This lid closes the round base of a robot hand, carries the wrist and takes 0.7 N m from it; 50 are needed a year. With the base's axis as origin and the lid's upper face at z = 0, the wrist post (33.8 × 24 mm, 3.6 mm corners, 17 mm bore) stands centred at y = 12 with M4 threads in its foot at x = ±12.5, and liners fan out beneath it. Two half shells, 82 mm outside and 78.4 mm inside, end at z = -5 and take M3 screws at z = -8.5 at 45°, 135°, 225° and 315°, while two pillars with M3 studs 5 mm long meet the lid at z = -12, (x, y) = (-35.5, -5.5) and (35.5, 5.5), and hold it alone when the shells are off.

Everything meets here in threads or close fits, so it is milled from 6061-T6 plate in two set-ups, drilled round its edge and anodised.

The disc is 82 mm across, flush with the shells, and 5 mm thick. A ring below it, 78.4 mm outside and 67 mm inside, reaches down 7 mm. Its 5.7 mm wall takes the shells' radial threads and the pillars' studs, and its open middle leaves the liners room to spread. The pillar holes are 5.8 mm deep. They leave only 0.9 mm of wall toward the inside, which I accept because the pillars, 5.8 mm across their corners, would touch the shells if they stood 0.4 mm further out.

The post sits in a pocket 34 × 24.2 mm and 1 mm deep, so the pocket and not the screws keeps it square. Four millimetres of plate remain under it.

Twelve pockets, 3.5 mm deep between 2 mm ribs, lie round the rim. They take out about 15 g and leave a 1.5 mm floor.

The part in CadQuery (millimetres):

```python
"""Base top."""

import math
import cadquery as cq

M4_CLEAR = 4.5
MILL_R = 3.5                            # inside corners
POST_Z = (-1, 22)
POST_SEAT = (34, 24.2)
LEAD_IN = 0.5
WRIST_SCREW = (12.5, 16.5)
PASSAGE_D = 17
BASE_D = 82
BASE_Y = -12
SHELL_WALL = 1.8
BASE_SPIGOT, SPIGOT_H = BASE_D - 2 * SHELL_WALL, 7
TOP_H, TOP_RECESS = 5, 67
POCKETS, POCKET_R, POCKET_DEEP, RIB, POCKET_CORNER = 12, (30, 38.5), 3.5, 2, 2.2
SHELL_SCREWS = (45, 135, 225, 315)
PILLAR_THREAD = 5.8
PILLAR_AT = [(-35.5, -5.5), (35.5, 5.5)]                        # carry the hand while both half shells are off


def round_z(r, angle):
    """(x, y) of a point turned about Z from +X."""
    return r * math.cos(math.radians(angle)), r * math.sin(math.radians(angle))


def shell_holes(z, d, depth):
    """Radial holes for the screws that hold the half shells."""
    hole = cq.Workplane("YZ", origin=(BASE_D / 2, 0, z)).circle(d / 2).extrude(-depth)
    return [hole.rotate((0, 0, 0), (0, 0, 1), angle) for angle in SHELL_SCREWS]


def rim_pocket():
    """One pocket between two ribs of the base top, about the X axis."""
    inner, outer = [180 / POCKETS - math.degrees(math.asin(RIB / 2 / r)) for r in POCKET_R]
    return (
        cq.Workplane("XY")
        .moveTo(*round_z(POCKET_R[0], -inner))
        .lineTo(*round_z(POCKET_R[1], -outer))
        .threePointArc((POCKET_R[1], 0), round_z(POCKET_R[1], outer))
        .lineTo(*round_z(POCKET_R[0], inner))
        .threePointArc((POCKET_R[0], 0), round_z(POCKET_R[0], -inner))
        .close()
        .extrude(-POCKET_DEEP)
        .edges("|Z")
        .fillet(POCKET_CORNER)
    )


# Its top face is z = 0.
top = cq.Workplane("XY").circle(BASE_D / 2).extrude(-TOP_H).faces(">Z").edges().chamfer(LEAD_IN)
spigot = (
    cq.Workplane("XY", origin=(0, 0, -TOP_H))
    .circle(BASE_SPIGOT / 2)
    .circle(TOP_RECESS / 2)
    .extrude(-SPIGOT_H)
    .faces("<Z")
    .edges(cq.selectors.RadiusNthSelector(-1))
    .chamfer(LEAD_IN)
)
top = top.union(spigot)

pocket = rim_pocket()
for k in range(POCKETS):
    top = top.cut(pocket.rotate((0, 0, 0), (0, 0, 1), k * 360 / POCKETS))

post_seat = (
    cq.Workplane("XY", origin=(0, -BASE_Y, 0))
    .rect(*POST_SEAT)
    .extrude(POST_Z[0])
    .edges("|Z")
    .fillet(MILL_R)
)
post_holes = (
    cq.Workplane("XY", origin=(0, -BASE_Y, 0))
    .circle(PASSAGE_D / 2)
    .pushPoints([(-WRIST_SCREW[0], 0), (WRIST_SCREW[0], 0)])
    .circle(M4_CLEAR / 2)
    .extrude(-TOP_H)
)
top = top.cut(post_seat).cut(post_holes)

for hole in shell_holes(-TOP_H - SPIGOT_H / 2, 3, (BASE_D - TOP_RECESS) / 2 + 1):
    top = top.cut(hole)

pillar_holes = (
    cq.Workplane("XY", origin=(0, 0, -TOP_H - SPIGOT_H))
    .pushPoints(PILLAR_AT)
    .circle(3 / 2)
    .extrude(PILLAR_THREAD)
)
top = top.cut(pillar_holes)

result = top
```
